- One of a pair that holds the roller under the upper run of a rubber track.
- Datum: the beam's flat top face, and the track's middle line.
- Roller axis: 43 mm above the beam. It is an M12 stud, clamped through both posts.
- The roller's bushes end 32 mm each side of the middle line, and the post bears against them.
- The beam has a slot under the roller, 54 mm wide; its top is flat out to 60 mm from the middle.
- The track's running face passes 113 mm above the beam.
- Load: 7 kg of track with 5 g jolts, 340 N on the pair, down or sideways.
- Packed mud, stones.
- 1600 a year are needed.

Sideways load decides the thickness, because a flat post is weakest that way. Each post takes 170 N at 43 mm: 170 x 43 / 276 mm³ = 26 MPa in a plate 46 mm wide and 6 mm thick. S235 is ample, and the plate welds readily to the beam.

The post stands from 32 to 38 mm off the middle line. Its foot is then 5 mm clear of the slot's edge, which leaves room for a weld on solid metal. The foot is straight and keeps the full 46 mm width.

A 13 mm hole takes the M12 stud. The plate ends 23 mm above the axis, 47 mm below the track, and its upper corners are rounded to 14 mm. It is a flat laser-cut piece with no bends, and the same piece serves on either side of the roller.

The model, in build123d:

```python
"""Carrier post.

The origin is the roller's axis, on one face of the plate; y points up, and the foot stands on the beam at y = -43.
UPPER_Z (the roller's axis) and BEAM_TOP are heights above the floor.
"""

from build123d import *

CLEAR = {3: 3.4, 4: 4.5, 5: 5.5, 6: 6.6, 8: 9, 10: 11, 12: 13, 16: 17}  # clearance holes, ISO 273
UPPER_Z = 255
BEAM_TOP = 212
FORK_T = 6
CARRIER_POST_W = 46
CUT = Mode.SUBTRACT


def outline(*corners):
    """A polygon; a corner (u, v, r) is rounded."""
    with BuildSketch() as shape:
        Polygon(*[c[:2] for c in corners], align=None)
        for u, v, *r in corners:
            if r:
                fillet(shape.vertices().sort_by_distance((u, v, 0))[0], r[0])
    return shape.sketch


def both_ways(*corners):
    """The right half of an outline and its mirror image."""
    return [*corners, *[(-u, *rest) for u, *rest in reversed(corners)]]


half, foot = CARRIER_POST_W / 2, BEAM_TOP - UPPER_Z
with BuildPart() as post:
    with BuildSketch():
        add(outline(*both_ways((half, foot), (half, half, 14))))
        Circle(CLEAR[12] / 2, mode=CUT)
    extrude(amount=FORK_T)

result = post.part
```
